- One of two blades of a small drone's rotor that turns anticlockwise, seen from above. The drone's clockwise rotors have the same hub, with mirror-image blades.
- It pivots on a vertical 3.0 mm post, 6.2 mm from the rotor axis, between two faces 2.4 mm apart, which end 3.6 mm beyond the post.
- It must swing 90° each way from straight, against 1.4 mm stop pins that stand 3.7 mm inboard of the post and 2.8 mm to either side. The hub's boss begins 2.5 mm from the rotor axis.
- The nearest fixed part of the drone is 56.5 mm from the rotor axis. The arm below rises at most to 5.7 mm under the lower face.
- The rotor must lift 28 g at 6,800 rpm for little power, and about 43 g at 8,400 rpm.
- It will hit furniture and fingers.
- Sold as a spare too; 800,000 a year for new drones alone.

Impacts decide the material: polypropylene bends and springs back where a stiffer plastic would snap, and it is light. The free pivot takes the rest of the blow.

The tip reaches 54 mm from the rotor axis, 2.5 mm short of the nearest obstacle, because a larger disc needs less power. In hover the air comes down at about 3.5 m/s. The blade moves at 17 m/s at 24 mm radius and 38 m/s at the tip, so the flow arrives at 12° and 5°. I twist the pitch from 16° to 10° to match, which leaves about 5° of incidence at both places.

The section is cambered, about 1.1 mm thick inboard and 0.8 mm at the tip, with a 0.3 mm trailing edge that still fills. The root is 2.2 mm thick and 6 mm wide, with a 3.2 mm bore. Its flanks meet the stop pins at 90°. The gate is on the heel, where 0.7 mm to the boss leaves room for its stub.

Without a mark, nothing tells this blade from its mirror image, which fits the same post and would push the drone down here. So a raised letter A stands on top of the root, 2 mm high and 0.2 mm proud. It is centred 7 mm outboard of the post, which keeps it 2.4 mm clear of the upper face at every angle, and in sight. A new blade must have the same letter as the one across the hub. An A is its own mirror image, so a clockwise blade that is merely mirrored from this one would read A too: its designer is asked to put a C there instead, of the same size.

CAD program (build123d, mm):

```python
"""Anticlockwise blade. X runs outward from the post's axis, 6.2 mm from the rotor's; Z is up, and the lower face lies at 7.1."""

import functools
import math
from build123d import *

DRAFT = 0.6
PLAY = 0.1
LEAD_IN = 0.3
DOWN = -1
SIDES = (1, -1)
PIVOT_AT = 6.2
PIVOT_D = 3.0
HUB_TOP = 7.1
PLATE_BOTTOM = 9.5
PLATE_TOP = 11.1
ROOT_R = 3.0
ROOT_END = 16.5
ROOT_EDGE_R = 0.6
TIP_R = 1.6
MARK_AT, MARK_H, MARK_PROUD = 7, 2, 0.2  # the letter on the root
CAMBER, BLADE_SECTIONS = 0.06, 21
NOSE_T, TRAIL_T = 0.2, 0.3  # at the parting line on the round nose, and at the trailing edge
AEROFOIL = [(0.07, 1.2), (0.6, 1), (0.99, 1.3)]
BLADE_ROWS = [(9, 2.4, 8.3, -2.4, 8.0, 1), (10.5, 3.2, 8.5, -3.2, 7.4, 1.1), (12.5, 4.7, 8.8, -4.7, 6.5, 1.1), (15, 5.5, 9.0, -6.5, 5.5, 1.1), (18.5, 5.7, 9.0, -7.9, 4.9, 1.1),
              (24, 5.6, 8.9, -7.5, 5.1, 1.1), (33, 5.2, 8.6, -6.3, 5.6, 1), (43, 4.7, 8.2, -5.0, 6.0, 0.9), (54, 4.2, 7.8, -3.6, 6.4, 0.8)]


def evenly(rows, count):
    """Rows at even steps of their first size, on curves that pass through the given ones without overshoot."""
    rates = [[(v - u) / (b[0] - a[0]) for u, v in zip(a, b)] for a, b in zip(rows, rows[1:])]
    slopes = [rates[0], *([2 * p * q / (p + q) if p * q > 0 else 0 for p, q in zip(a, b)] for a, b in zip(rates, rates[1:])), rates[-1]]
    for i in range(count):
        at = rows[0][0] + (rows[-1][0] - rows[0][0]) * i / (count - 1)
        k = max(k for k in range(len(rates)) if rows[k][0] <= at)
        h = rows[k + 1][0] - rows[k][0]
        t = (at - rows[k][0]) / h
        yield [(1 + 2 * t) * (1 - t) ** 2 * a + t * (1 - t) ** 2 * h * p + t * t * (3 - 2 * t) * b + t * t * (t - 1) * h * q for a, b, p, q in zip(rows[k], rows[k + 1], slopes[k], slopes[k + 1])]


def outline(corners, inset=0.0):
    """A sketch through corners (x, y) or (x, y, radius)."""
    with BuildSketch() as sketch:
        Polygon(*(c[:2] for c in corners), align=None)
        for x, y, radius in (c for c in corners if len(c) == 3):
            fillet(sketch.vertices().sort_by_distance((x, y, 0))[0], radius)
        if inset:
            offset(amount=-inset, kind=Kind.INTERSECTION)
    return sketch.sketch


def plate(x0, x1, y0, y1, radius=0.0):
    return outline([(x, y, radius) if radius else (x, y) for x, y in ((x0, y0), (x1, y0), (x1, y1), (x0, y1))])


def pin(d, root, tip, x=0.0, y=0.0, angle=DRAFT):
    """A round boss, or the core pin of a hole, d across at its root."""
    length = abs(tip - root)
    axis = Plane(origin=(x, y, root), x_dir=(1, 0, 0), z_dir=(0, 0, tip - root))
    return Solid.make_cone(d / 2, d / 2 - length * math.tan(math.radians(angle)), length, axis) if angle else Solid.make_cylinder(d / 2, length, axis)


def lead_in(d, mouth, way, x=0.0, y=0.0):
    """The chamfer at the mouth of a bore d across."""
    return pin(d + LEAD_IN, mouth, mouth + way * (LEAD_IN + PLAY), x, y, angle=30)


def camber_line(row):
    """Trailing edge, crown and leading edge of a blade's section, about its pivot."""
    r, ahead, lead_z, behind, trail_z, _ = row
    return [Vector(r - PIVOT_AT, y, z) for y, z in ((behind, trail_z), ((ahead + behind) / 2, (lead_z + trail_z) / 2 + 2 * CAMBER * (ahead - behind)), (ahead, lead_z))]


def aerofoil(row):
    """A cambered section with a round nose, thickest ahead of its middle and thin at the trailing edge."""
    trail, crown, lead = camber_line(row)
    rise = crown - (trail + lead) / 2
    points = [(0, TRAIL_T), *((u, share * row[-1]) for u, share in AEROFOIL), (1, NOSE_T)]
    top, bottom = ([trail + (lead - trail) * u + rise * 3 * u * (1 - u) + Vector(0, 0, side * t / 2) for u, t in points] for side in SIDES)
    return Face(Wire([Edge.make_bezier(*top), Edge.make_line(top[-1], bottom[-1]), Edge.make_bezier(*bottom[::-1]), Edge.make_line(bottom[0], top[0])]))


def tip_corners():
    """What is taken off to round the tip's two corners."""
    (r0, ahead0, _, behind0, *_), (r1, ahead1, _, behind1, *_) = BLADE_ROWS[-2:]
    x0, x1, clear = r0 - PIVOT_AT, r1 - PIVOT_AT + PLAY, 2 * PLAY
    keep = outline([(x0, behind0 - 1), (x1, behind1 - clear, TIP_R), (x1, ahead1 + clear, TIP_R), (x0, ahead0 + 1)])
    return [Solid.extrude(face, (0, 0, PLATE_TOP)) for face in (plate(x1 - 2 * TIP_R, x1 + 1, behind0, ahead0 + 1) - keep).faces()]


def letter_a():
    """A raised A on the root, its head outboard. Mirrored it still reads A, so the clockwise blade needs a C in its place."""
    foot, head, low = MARK_AT - MARK_H / 2, MARK_AT + MARK_H / 2, PLATE_BOTTOM - 2 * PLAY
    legs = outline([(foot, -1.1), (head, -0.2), (head, 0.2), (foot, 1.1), (foot, 0.7), (head - 0.4, 0), (foot, -0.7)])
    bar = plate(foot + 0.5, foot + 0.9, -0.6, 0.6)
    return [Solid.extrude(Pos(0, 0, low) * sketch.face(), (0, 0, PLAY + MARK_PROUD)) for sketch in (legs, bar)]


@functools.cache
def make_anticlockwise_blade():
    sections, corners = [aerofoil(row) for row in evenly(BLADE_ROWS, BLADE_SECTIONS)], tip_corners()
    with BuildPart() as part:
        with BuildSketch(Plane.XY.offset(HUB_TOP + PLAY)):
            length = ROOT_END - PIVOT_AT - ROOT_R
            with Locations((length / 2, 0)):
                SlotCenterToCenter(length, 2 * ROOT_R)
        extrude(amount=PLATE_BOTTOM - HUB_TOP - 2 * PLAY)
        fillet(part.faces().sort_by(Axis.Z)[-1].edges(), ROOT_EDGE_R)
        loft(sections)
        add(corners, mode=Mode.SUBTRACT)
        Hole(PIVOT_D / 2 + PLAY)
        add(lead_in(PIVOT_D + 2 * PLAY, PLATE_BOTTOM - PLAY, DOWN), mode=Mode.SUBTRACT)
        add(letter_a())
    return part.part


result = make_anticlockwise_blade()
```
